This wall closes the rear of a tracked robot's hull and carries half of a 20 kg payload, 98 N. Heights are from the floor's underside, depths inward from the wall's outer face, x from the middle; all in mm.

- Payload plate: rests at height 63.5; four M4 screws from above at x = ±31.5 and ±94.5, depth 10.5.
- Side plates: inner faces at x = ±102; M3 screws from outside at depth 9.5, heights 13.5 and 49.5.
- Floor: its underside rests on the wall, its edge at depth 5.5. M3 screws from below at x = ±31.5 and ±94.5, depth 15. Two motor-bracket screws, also M3, at x = 41 and 56, depth 11.5.
- Rocker switch: cut-out 19.2 x 12.9 at x = -72, height 37.5.
- Charging socket: M8 barrel at x = -41.5, height 37.5.
- Nothing lower than 5 below the floor's underside, screw heads included.
- Make 300 a year, for dry indoor use.

The wall has to meet neighbours on four sides: payload above, floor below and a plate at each end. One folded sheet gives all four faces without welding. I use aluminium 5052-H32, 2.5 mm thick, which takes the 2.5 mm inside bends, and anodise it blue.

The section is a channel 66 mm high. The top flange is 17.5 mm deep, the lower one 21 mm. A tab 46 mm high folds in at each end. Relief slots 2.5 mm wide part the tabs from the channel, so that the bends don't tear into each other.

The payload acts 8 mm from the wall's inner face: 98 x 8 / (204 x 2.5² / 6) = 3.7 MPa in the flange.

Clinch nuts give threads in thin sheet, so payload flange and tabs have 5.4 and 4.2 mm holes for M4 and M3 nuts. The lower flange has plain 3.4 mm holes. Switch and socket openings are cut in the web.

CAD program (OpenSCAD, mm):

```openscad
// Rear wall. The front wall, with openings for the main switch and the charging socket.

$fn = 96;
eps = 0.01;

PITCH = 10;
TRACK_TEETH = 72;
WHEEL_TEETH = 31;
WHEELBASE = (TRACK_TEETH - WHEEL_TEETH) * PITCH / 2;
AXLE_Y = WHEELBASE / 2;
SHEET = 2.5;
BEND_R = 2.5;
HULL_W = 204;
HULL_L = 262;
HULL_H = 66;
HULL_Z = 13;
TOP_FLANGE = 17.5;
LOW_FLANGE = 21;
TAB_L = 14.5;
TAB_Z = [24, 70];
RELIEF = 2.5;
RELIEF_DEPTH = 6.5;
RELIEF_R = 1;
TAB_SCREWS = [[121.5, 29], [121.5, 65]];  // y, z
ROW_PITCH = 63;
ROW_X = [for (k = [0:3]) (k - 1.5) * ROW_PITCH];
PAYLOAD_Y = 120.5;
FLOOR_SCREW_Y = 116;
SWITCH_X = -72;
JACK_X = -41.5;
PANEL_Z = 53;
SWITCH_CUT = [19.2, 12.9];  // 21 x 15 snap-in rocker switch
JACK_HOLE = 8.2;  // M8 barrel socket
M3_CLEAR = 3.4;
CLINCH_M3 = 4.2;  // self-clinching nuts: shank
CLINCH_M4 = 5.4;
MOTOR_X = 63.5;
FOOT_SCREWS = [for (x = [-22.5, -7.5]) [x, 17]];  // from the gearhead's face and axis

FOOT_HOLES = [for (p = FOOT_SCREWS) [MOTOR_X + p[0], AXLE_Y + p[1]]];

back = HULL_L / 2;
tab_low = TAB_Z[0] - HULL_Z;
tab_high = TAB_Z[1] - HULL_Z;


module rounded(size, r) {
    offset(r = r) offset(delta = -r) square(size);
}

// Section of a sheet folded into a U, with r inside each bend.
// The web's outside lies on x = 0, from y = 0 to width; the flanges point to -x.
module folded(width, low, high, t, r) {
    reach = 2 * max(low, high);
    intersection() {
        difference() {
            translate([-reach, 0]) rounded([reach, width], r + t);
            translate([-reach - t, t]) rounded([reach, width - 2 * t], r);
        }
        union() {
            translate([-low, 0]) square([low, width / 2]);
            translate([-high, width / 2]) square([high, width / 2]);
        }
    }
}

// Cuts an x, z outline through the upright sheet.
module through_web() {
    translate([0, eps, 0])
        rotate([90, 0, 0])
            linear_extrude(SHEET + 2 * eps) children();
}

module flange_hole(x, y, z, d) {
    translate([x, y, z - eps]) cylinder(d = d, h = SHEET + 2 * eps);
}

// A channel with a tab at each end. Its outside lies at y = 0, its underside at z = 0.
module front_wall() {
    difference() {
        union() {
            difference() {
                rotate([90, 0, 90])
                    linear_extrude(HULL_W, center = true)
                        folded(HULL_H, LOW_FLANGE, TOP_FLANGE, SHEET, BEND_R);
                through_web()
                    for (s = [1, -1]) {
                        for (z = [tab_low - RELIEF / 2, tab_high + RELIEF / 2])
                            translate([s * HULL_W / 2 - RELIEF_DEPTH, z - RELIEF / 2])
                                rounded([2 * RELIEF_DEPTH, RELIEF], RELIEF_R);
                        translate([s * HULL_W / 2, (tab_low + tab_high) / 2])
                            square([2 * (SHEET + BEND_R), tab_high - tab_low + 2 * eps], center = true);
                    }
            }
            translate([HULL_W / 2, 0, tab_low])
                rotate([0, 0, 90])
                    linear_extrude(tab_high - tab_low)
                        folded(HULL_W, TAB_L, TAB_L, SHEET, BEND_R);
        }
        for (x = ROW_X) {
            flange_hole(x, PAYLOAD_Y - back, HULL_H - SHEET, CLINCH_M4);
            flange_hole(x, FLOOR_SCREW_Y - back, 0, M3_CLEAR);
        }
        for (p = FOOT_HOLES)
            flange_hole(p[0], p[1] - back, 0, M3_CLEAR);
        for (p = TAB_SCREWS)
            translate([0, p[0] - back, p[1] - HULL_Z])
                rotate([0, 90, 0])
                    cylinder(d = CLINCH_M3, h = HULL_W + 2 * eps, center = true);
    }
}

difference() {
    front_wall();
    through_web() {
        translate([SWITCH_X, PANEL_Z - HULL_Z]) square(SWITCH_CUT, center = true);
        translate([JACK_X, PANEL_Z - HULL_Z]) circle(d = JACK_HOLE);
    }
}
```
